The underside of each rotor pod needs closing. Above is an aluminium mount, 92 mm across, with a 22 mm deep bay and four M3 threads on a radius of 39.5 mm, at 45° to the arm. The motor controller, about 63 x 44 x 24 mm, is bonded to your part and stands up into that bay. It sheds some 20 W in hover, and the rotor's wash passes outside.

Below, a spray nozzle's rod hangs from a 40 mm flange with four M3 screws on a radius of 15.5 mm; its tip is 212 mm down and will get knocked. A lamp's lead enters 36 mm from the rotor's axis, toward the arm. Any water that gets in must find its way out. Stay within the mount's circle. Four pods a craft make 1,200 a year, outdoors, in crop chemicals.

Besides closing the bay, this part has to cool the controller, so it is aluminium and not plastic. It is a dish 90 mm across and 14 mm high, in 6061: the outside is turned, and the bay with its four screw bosses is milled. At 1,200 a year I don't count on a casting die paying.

A round pad in the middle, 40 mm across and 4.5 mm thick, does two jobs. The controller is bonded to it, and the nozzle's flange screws into it with eight turns of M3 thread. The rest of the floor is 2 mm.

The outer edge has a 3 mm chamfer. If the bay kept its full 87 mm down to the floor, only about 0.4 mm of metal would remain behind that chamfer. So the lowest 2.5 mm narrows to 83 mm, which leaves 1.8. Two 3.4 mm holes in the floor pass the lamp's lead and drain the bay. Black anodising resists the spray and helps to radiate heat.

The part in CadQuery (millimetres):

```python
"""Pod cover."""

from math import acos, cos, degrees, radians, sin
import cadquery as cq

CLEAR = {3: 3.4, 4: 4.5, 5: 5.5}               # clearance holes, ISO 273
BAY_D = 87
LIGHT_X, DRAIN_X = -36, 38                     # in the cover: the arm light's lead, and a drain
COVER_D, COVER_H, COVER_WALL, COVER_PAD, COVER_SCREW_R = 90, 14, 2, 4.5, 39.5
COVER_FLOOR_D = 83                             # a ledge round the floor keeps the wall behind the outer chamfer
ROD_FLANGE = (40, 14)
ROD_SCREW_R = 15.5


def polar(r, *angles):
    return [(r * cos(radians(a)), r * sin(radians(a))) for a in angles]


QUARTERS = (45, 135, 225, 315)
COVER_SCREWS = polar(COVER_SCREW_R, *QUARTERS)
ROD_SCREWS = polar(ROD_SCREW_R, *QUARTERS)


def bay(z, height, d=BAY_D):
    """The controller's room, with a boss at each cover screw."""
    boss, blend = 4, 6.5
    # the blend arcs touch the wall from inside and the boss from outside
    r, reach = d / 2 - blend, boss + blend
    turn = degrees(acos((r**2 + COVER_SCREW_R**2 - reach**2) / (2 * r * COVER_SCREW_R)))

    room = cq.Workplane("XY", origin=(0, 0, z)).moveTo(*polar(d / 2, QUARTERS[-1] + turn)[0])
    for a, (x, y) in zip(QUARTERS, COVER_SCREWS):
        before, after = [
            (x + (cx - x) * boss / reach, y + (cy - y) * boss / reach)
            for cx, cy in polar(r, a - turn, a + turn)
        ]
        wall_mid, wall_end, wall_start = polar(d / 2, a - 45, a - turn, a + turn)
        room = (
            room.threePointArc(wall_mid, wall_end)
            .tangentArcPoint(before, relative=False)
            .threePointArc(polar(COVER_SCREW_R - boss, a)[0], after)
            .tangentArcPoint(wall_start, relative=False)
        )
    return room.close().extrude(height)


def make_pod_cover():
    """Shuts the controller's bay and cools it; the nozzle rod hangs on its pad."""
    plane = cq.Workplane("XY")
    return (
        cq.Workplane("XY")
        .circle(COVER_D / 2)
        .extrude(COVER_H)
        .faces("<Z")
        .chamfer(3)
        .cut(bay(COVER_PAD, COVER_H))
        .cut(bay(COVER_WALL, COVER_PAD - COVER_WALL, COVER_FLOOR_D))
        .union(cq.Workplane("XY").circle(ROD_FLANGE[0] / 2).extrude(COVER_PAD))
        .copyWorkplane(plane)
        .pushPoints(COVER_SCREWS)
        .circle(CLEAR[3] / 2)
        .cutBlind(COVER_H)
        .copyWorkplane(plane)
        .pushPoints(ROD_SCREWS)
        .circle(3 / 2)  # M3
        .cutBlind(COVER_PAD)
        .copyWorkplane(plane)
        .pushPoints([(LIGHT_X, 0), (DRAIN_X, 0)])
        .circle(CLEAR[3] / 2)
        .cutBlind(COVER_WALL)
    )


result = make_pod_cover()
```
